We need an end closure for the landing skids of a drone. It keeps mud out of the tube, covers the sharp edge, and stops a foam sleeve from creeping off.

The skid is a tube of 20 mm outside and 17 mm inside diameter. The foam sleeve on it is 42 mm across and ends flush with the tube. The foam's underside rests on the ground, and the closure must stay clear of it, so that it does not scrape off.

It must go on by hand, hold without glue through landings on grass and gravel, and come off again when the foam is replaced. Expect sun, rain and -10 to 45 °C. Yearly need: 240.

Holding by hand fit alone calls for something elastic, and sun and rain point to EPDM. The cap is compression-moulded in one piece and parted under its head.

The plug is 17.8 mm across for a 17 mm bore, so it is squeezed by 0.8 mm. It is 14 mm long, and its last 2 mm taper to 15.8 mm, which lets it start easily. A hollow of 10 to 11 mm runs up the plug. It leaves a wall of 3.5 to 3.9 mm that can give way as the plug goes in, and its taper lets the core out.

The head is 34 mm across and 5 mm thick. It covers the tube's edge and 7 mm of the foam's end all round, which holds the sleeve. Its rim stands 4 mm above the ground until the foam is squeezed. The outer edge slopes back, so that grass slides past.

CAD program (build123d, mm):

```python
"""Skid cap."""

from build123d import *

LEG_D = 20
LEG_WALL = 1.5
CAP_T = 5
ADD = Mode.ADD


def polygon(points, plane=Plane.XY, corner=0):
    with BuildSketch(plane) as sketch:
        Polygon(*points, align=None)
        if corner:
            fillet(sketch.vertices(), corner)
    return sketch.sketch


def turned(outside, inside=None, mode=ADD):
    """Revolves (radius, z) points about Z; both lists rise in z."""
    inside = inside or [(0, outside[0][1]), (0, outside[-1][1])]
    revolve(polygon(outside + inside[::-1], Plane.XZ), Axis.Z, mode=mode)


plug = LEG_D / 2 - LEG_WALL + 0.4
with BuildPart() as piece:
    turned([(plug - 1, -14), (plug, -12), (plug, 0), (17, 0), (16.5, CAP_T - 2), (13, CAP_T)], [(5.5, -14), (5, 0), (0, 0), (0, CAP_T)])

result = piece.part
```
